One slim camera looks down beside the front wheel of our carrier. It needs a holder on the steel corner post; 100 a year.

The camera is a barrel 72 mm long, 39 mm across at most, 0.16 kg. It hangs from an M12 x 1.5 stud 20 mm long, with its plug on the stud's end. Its lower end must lean 18 degrees outward, and the lens must clear the tyre, whose face stands 33 mm outside the post's outer face.

Seen from the side, take the camera's axis as datum. The post, 30 mm wide, begins 2.5 mm ahead of it. An opened door stands 35 mm ahead. Hinge plates on the post leave 91 mm of free height between them. A branch may lift or press the camera with 200 N, in all weathers.

The lean can come from the bracket itself. I bend one strip of 4 mm S235 so that foot and arm enclose 72 degrees. With the foot flat on the upright post, the arm rises outward at 18 degrees, and a camera square to it leans as asked, with no wedge or adjustment.

The arm holds the stud 76 mm from the bend, in a 12.5 mm hole with a rounded end. The lens then sits about 94 mm outside the post, well past the tyre. With 200 N at the lens the root sees 19 Nm. On a section of 36 x 4 mm that is 197 MPa, below the steel's 235. At 3 mm it would be 350 and bend.

The 56 mm foot fits between the hinge plates. It covers only 15.5 mm of the post's width, because the strip is centred on the camera, and it is welded there. Beside that edge the stress is higher than the average above, so the 200 N are to be tested. Laser and brake make it without a tool of its own.

CAD program (CadQuery, mm):

```python
"""Side bracket."""

from math import cos, radians, sin, tan
import cadquery as cq

STUD_HOLE = 12.5
SIDE_BRACKET_W = 36
SIDE_BRACKET_T = 4
SIDE_BRACKET_FOOT = 56
SIDE_CAMERA_REACH = 76
SIDE_CAMERA_TILT = 18


def polar(r, angle):
    return r * cos(radians(angle)), r * sin(radians(angle))


def make_side_bracket():
    """Its arm lies along x; on the post it rises outward, so that the camera looks down beside the wheel."""
    r, t = SIDE_BRACKET_W / 2, SIDE_BRACKET_T
    angle = 90 - SIDE_CAMERA_TILT
    foot = polar(SIDE_BRACKET_FOOT, angle)
    across = polar(t, -SIDE_CAMERA_TILT)
    inside = (t / tan(radians(angle / 2)), t)

    # the inside radius of the fold is one thickness
    sheet = (
        cq.Workplane("XZ")
        .polyline([
            foot,
            (0, 0),
            (SIDE_CAMERA_REACH, 0),
            (SIDE_CAMERA_REACH, t),
            inside,
            (foot[0] + across[0], foot[1] + across[1]),
        ])
        .close()
        .extrude(r, both=True)
        .edges("|Y").edges(cq.selectors.NearestToPointSelector((0, 0, 0)))
        .fillet(2 * t)
        .edges("|Y").edges(cq.selectors.NearestToPointSelector((inside[0], 0, inside[1])))
        .fillet(t)
    )
    end = cq.Workplane("XY", origin=(SIDE_CAMERA_REACH, 0, 0)).circle(r).extrude(t)
    return (
        sheet.union(end)
        .faces("<Z").workplane(origin=(SIDE_CAMERA_REACH, 0, 0))
        .hole(STUD_HOLE, t)
    )


result = make_side_bracket()
```
